A sprung contact in a fuse cutout follows the fuse holder's cap as it drops away. This pin guides the contact and ends its travel. Distances run outward from the contact's back face.

- Fixed for good in the contact: 1.5 mm copper alloy with a 3.1 mm hole
- In front of that plate, the cap's nose comes within 1.1 mm
- Passes freely through a 5.5 mm hole in a sheet hood, whose outer face is 18.6 mm away
- Carries a loose collar of 4.3 mm bore, 13 mm long, between contact and hood
- Stops the contact after it has moved 4.5 mm away from the hood; a coil spring then still pushes with about 37 N (3.5 N/mm × 10.5 mm)
- Outdoors for decades, −40 to +60 °C
- Yearly need: 30,000

The length under the head sets the stop: 18.6 mm to the hood's outer face plus 4.5 mm of travel makes 23.1 mm. The head is 7 mm across, so when centred it overlaps the 5.5 mm hole by 0.75 mm all round.

A 4 mm shank slides in the collar's 4.3 mm bore. At the contact it steps down to a 3 mm tenon, and the step bears on the plate's back. The tenon is riveted over in front to 4.6 mm across. That rivet head is only 0.8 mm high, because the cap comes within 1.1 mm.

The stop load is small: 37 N on the tenon's 7.1 mm² is about 5 MPa. So the pin can be soft stainless 304, which heads and rivets well and needs no coating in the rain. Cold heading suits 30,000 a year and forms head, shank and tenon without cutting.

The part in OpenSCAD (millimetres):

```openscad
// Guide pin.

$fn = 96;

PIVOT_X = -183;
LEAN = 2.5;
TUBE_X = 2;
TUBE_Z = 50;
TUBE_L = 300;
SLEEVE_L = 36;
SOCKET_L = 30;
UPPER_X = TUBE_X + TUBE_L - SOCKET_L;
NECK_L = 14;
BUTTON_T = 2;
NOSE_D = 19;
NOSE_L = 11;
NOSE_R = 4;
CROWN_R = 30;
CORNER_Y = NOSE_D / 2 - NOSE_R;
CORNER_Z = NOSE_L - CROWN_R + sqrt(pow(CROWN_R - NOSE_R, 2) - pow(CORNER_Y, 2));
SEAT_X = UPPER_X + SLEEVE_L + NECK_L;
HOOD_X = 175;
CONTACT_T = 1.5;
SOCKET_D = 11;
SOCKET_H = 4.5;
NOSE_X = PIVOT_X + (SEAT_X + BUTTON_T + CORNER_Z - CORNER_Y) * cos(LEAN) + TUBE_Z * sin(LEAN);
SOCKET_X = NOSE_X + 2 * CORNER_Y + NOSE_R * sqrt(2) - SOCKET_D / 2 - SOCKET_H;
GUIDE_D = 4;
GUIDE_HEAD_D = 7;
GUIDE_HEAD_T = 2;
GUIDE_HEAD_CHAMFER = 0.5;
FOLLOW = 4.5;
TENON_D = 3;
PEEN_D = 4.6;
PEEN_T = 0.8;
GUIDE_X = SOCKET_X + SOCKET_H + CONTACT_T;
GUIDE_L = HOOD_X + FOLLOW - GUIDE_X;
peened = true;

module pin() {
    d = peened ? PEEN_D : TENON_D;
    bottom = -CONTACT_T - PEEN_T * pow(PEEN_D / d, 2);
    top = GUIDE_L + GUIDE_HEAD_T;

    rotate_extrude()
        polygon([
            [0, bottom],
            [d / 2, bottom],
            [d / 2, -CONTACT_T],
            [TENON_D / 2, -CONTACT_T],
            [TENON_D / 2, 0],
            [GUIDE_D / 2, 0],
            [GUIDE_D / 2, GUIDE_L],
            [GUIDE_HEAD_D / 2, GUIDE_L],
            [GUIDE_HEAD_D / 2, top - GUIDE_HEAD_CHAMFER],
            [GUIDE_HEAD_D / 2 - GUIDE_HEAD_CHAMFER, top],
            [0, top]
        ]);
}

pin();
```
